This body is the cylinder of a pneumatic gripper and its mount on the robot; 1,500 are needed a year. Heights run from the robot face, positions from the centre line. An oval piston for a 68 x 44 mm bore stops at 5 mm and strokes 14.4 mm, to the next housing's face at 37 mm; it lands with up to 2,200 N on a 24 mm boss. That housing has a recess 70 mm wide from 30 to 37 mm, swelling to R26 round the bore's ends. It takes four M5 screws at (±41, ±11), 10 mm sleeves at (±41, −22.5), and air ducts at (−31, 20) and (31, −20). Its two 4.2 mm grooves for round magnetic switches, at (±3, 27.3) with 3.4 mm mouths in the side face, run on through this body to the robot face. The robot plate has M8 screws at (±41, ±22.5), or takes M6 screws that come through their cores from the jaw side, with 12 mm sleeves at two diagonal ones and 6 mm pins at (±41, 0). It may also feed air to M5 ports in this body at (±31, −20), which are otherwise plugged. Air reaches 6.5 bar, at 5 to 90 °C, and mass counts.

The piston's seal needs a smooth, hard bore, and the mass limit favours aluminium. I mill the body from 7075-T6 plate, polish the bore, hard anodise it and polish it again. Seats and bore are cut larger for the 0.03 mm coat.

The floor is 5 mm thick. When the piston lands, it sees at most about 2,200 / 5² = 88 MPa, taken as a clamped plate. A 30° lead-in at the mouth lets the seal enter uncut.

A tongue fills the recess with 0.3 mm of gap on each side. The outer level stops at 29.85 mm, so the tongue's face always closes first on the seal. Its bulges keep 3.7 mm of wall round the bore's ends.

Shallow side cuts at the floor join the left duct and the left M5 port to the bore. The right duct runs straight down to its own port. M5 screw heads sink 15 mm deep, clear of the robot plate, and the M8 threads are 18 mm deep.

The part in CadQuery (millimetres):

```python
"""Spring housing."""

from math import radians, tan
import cadquery as cq

M5 = (5, 0.8, 4.2)
M8 = (8, 1.25, 6.8)
LEAD, SMALL_LEAD = 0.5, 0.3                         # lead-in chamfers
DRILL_POINT, CHISEL = 140, 0.2
CORNERS = ((-1, 1), (1, 1), (1, -1), (-1, -1))
WIDTH = 60
FRONT = WIDTH / 2
WAIST = 100
JOINT_Z, TONGUE_Z = 30, 37                          # the two levels of the stepped joint
RECESS, TONGUE_GAP = 70, 0.3
EAR_Z = JOINT_Z - 0.15                              # the outer level is relieved, so that the sealing face always closes
BULGE_R, BULGE_BLEND = 26, 12                       # the tongue swells round the ends of the bore
MOUNT_X, MOUNT_Y = 41, 22.5
MOUNTS = [(sx * MOUNT_X, sy * MOUNT_Y) for sx, sy in CORNERS]
CENTRED = MOUNTS[::2]                               # the diagonal pair that takes sleeves
MOUNT_SEAT, MOUNT_SEAT_DEPTH = 12, 4                # 12 H7 for the M8 centring sleeve
DOWELS, DOWEL = [(-MOUNT_X, 0), (MOUNT_X, 0)], 6    # 6 H7 for ISO 2338 pins
MOUNT_THREAD, DOWEL_DEPTH, DOWEL_DRILLED = 18, 10, 11
TIE_Y, TIE_HOLE, TIE_BORE = 11, 5.5, 9
TIES = [(sx * MOUNT_X, sy * TIE_Y) for sx, sy in CORNERS]
TIE_SEAT_Z = 15
GUIDE = 10
GUIDE_SEAT_DEPTH = 6
GUIDES = MOUNTS[2:]                                 # both at the back: the spring housing goes on one way only
BORE_R, BORE_FLAT, FLOOR_Z, BORE_LEAD_ANGLE = 22, 24, 5, 30
DUCT_X, DUCT_Y = 31, 20
DIRECTS = [(-DUCT_X, -DUCT_Y), (DUCT_X, -DUCT_Y)]
PLUG_THREAD = 6.5
PLUG_DRILLED = 8
DUCTS = [(-DUCT_X, DUCT_Y), (DUCT_X, -DUCT_Y)]      # air crosses the joint here
DUCT, DUCT_END_Z = 3, 6
DUCT_SEAT = 5.7
DUCT_SEAT_DEPTH = 0.75
SCALLOP, SCALLOP_WIDTH, SCALLOP_REACH = 25, 3, 15.6   # side cuts that open a duct into a chamber
GROOVES = (-3, 3)
GROOVE = 4.2
GROOVE_Y = 27.3
GROOVE_MOUTH = 3.4
GROOVE_MOUTH_DEPTH = 2.2


def from_jaws(z, points, tool):
    return (
        cq.Workplane("XY", origin=(0, 0, z))
        .pushPoints(points)
        .eachpoint(lambda loc: tool.val().moved(loc), True)
    )


def from_robot(z, points, tool):
    return from_jaws(z, points, tool.rotate((0, 0, 0), (1, 0, 0), 180))


def hole(d, depth, lead=0, pointed=False):
    """A hole down from the origin, with a 45 degree lead-in."""
    profile = cq.Workplane("XZ").lineTo(d / 2 + lead, 0)
    if lead:
        profile = profile.lineTo(d / 2, -lead)
    profile = profile.lineTo(d / 2, -depth)
    end = depth
    if pointed:
        end += (d - CHISEL) / 2 / tan(radians(DRILL_POINT / 2))
        profile = profile.lineTo(CHISEL / 2, -end)
    return profile.lineTo(0, -end).close().revolve(360, (0, 0, 0), (0, 1, 0))


def drilled(d, depth):
    """A hole that ends in the drill's point."""
    return hole(d, depth, pointed=True)


def oval(z, r):
    """The cylinder's outline, or one parallel to it."""
    return cq.Workplane("XY", origin=(0, 0, z)).slot2D(BORE_FLAT + 2 * r, 2 * r)


def scallop_centre(x, y):
    """Centre of the side cut that reaches from the oval's end to the duct at x, y."""
    end = cq.Vector(BORE_FLAT / 2 if x > 0 else -BORE_FLAT / 2, 0)
    centre = end + (cq.Vector(x, y) - end).normalized() * SCALLOP_REACH
    return centre.x, centre.y


# the tongue that enters the recess in the main housing
tongue = (
    cq.Workplane("XY", origin=(0, 0, EAR_Z))
    .rect(RECESS - 2 * TONGUE_GAP, WIDTH)
    .extrude(TONGUE_Z - EAR_Z)
    .union(oval(EAR_Z, BULGE_R - TONGUE_GAP).extrude(TONGUE_Z - EAR_Z))
    .edges("|Z")
    .filter(lambda e: abs(e.Center().y) < BORE_R)
    .fillet(BULGE_BLEND + TONGUE_GAP)
)
body = cq.Workplane("XY").box(WAIST, WIDTH, EAR_Z, centered=(True, True, False)).union(tongue)

# the polished bore, with a lead-in for the quad ring
lead = LEAD / tan(radians(BORE_LEAD_ANGLE))
body = (
    body
    .cut(oval(FLOOR_Z, BORE_R).extrude(TONGUE_Z - FLOOR_Z))
    .cut(oval(TONGUE_Z - lead, BORE_R).extrude(lead, taper=-BORE_LEAD_ANGLE))
)

# air: the left duct and the left port come in under the piston, the right port passes through to the main housing
body = (
    body
    .cut(from_jaws(TONGUE_Z, DUCTS, hole(DUCT_SEAT, DUCT_SEAT_DEPTH)))
    .cut(from_jaws(TONGUE_Z, DUCTS, drilled(DUCT, TONGUE_Z - DUCT_END_Z)))
    .cut(from_robot(0, DIRECTS, drilled(M5[2], PLUG_DRILLED)))
    .cut(from_robot(0, DIRECTS, hole(M5[0], PLUG_THREAD, SMALL_LEAD)))
    .cut(
        cq.Workplane("XY", origin=(0, 0, FLOOR_Z))
        .pushPoints([scallop_centre(-DUCT_X, y) for y in (DUCT_Y, -DUCT_Y)])
        .circle(SCALLOP / 2)
        .extrude(SCALLOP_WIDTH)
    )
)

# robot face
body = (
    body
    .cut(from_robot(0, MOUNTS, hole(M8[2], JOINT_Z)))
    .cut(from_robot(0, MOUNTS, hole(M8[0], MOUNT_THREAD, SMALL_LEAD)))
    .cut(from_robot(0, CENTRED, hole(MOUNT_SEAT, MOUNT_SEAT_DEPTH, SMALL_LEAD)))
    .cut(from_robot(0, DOWELS, hole(DOWEL, DOWEL_DEPTH, SMALL_LEAD)))
    .cut(from_robot(0, DOWELS, drilled(DOWEL - 0.2, DOWEL_DRILLED)))
    .cut(from_robot(0, TIES, hole(TIE_BORE, TIE_SEAT_Z, SMALL_LEAD)))
    .cut(from_robot(0, TIES, hole(TIE_HOLE, JOINT_Z)))
    .cut(from_jaws(EAR_Z, GUIDES, hole(GUIDE, GUIDE_SEAT_DEPTH, SMALL_LEAD)))
)

# switch grooves
body = (
    body
    .cut(
        cq.Workplane("XY")
        .pushPoints([(x, GROOVE_Y) for x in GROOVES])
        .circle(GROOVE / 2)
        .extrude(TONGUE_Z)
    )
    .cut(
        cq.Workplane("XY")
        .pushPoints([(x, FRONT) for x in GROOVES])
        .rect(GROOVE_MOUTH, 2 * GROOVE_MOUTH_DEPTH)
        .extrude(TONGUE_Z)
    )
)

result = body
```
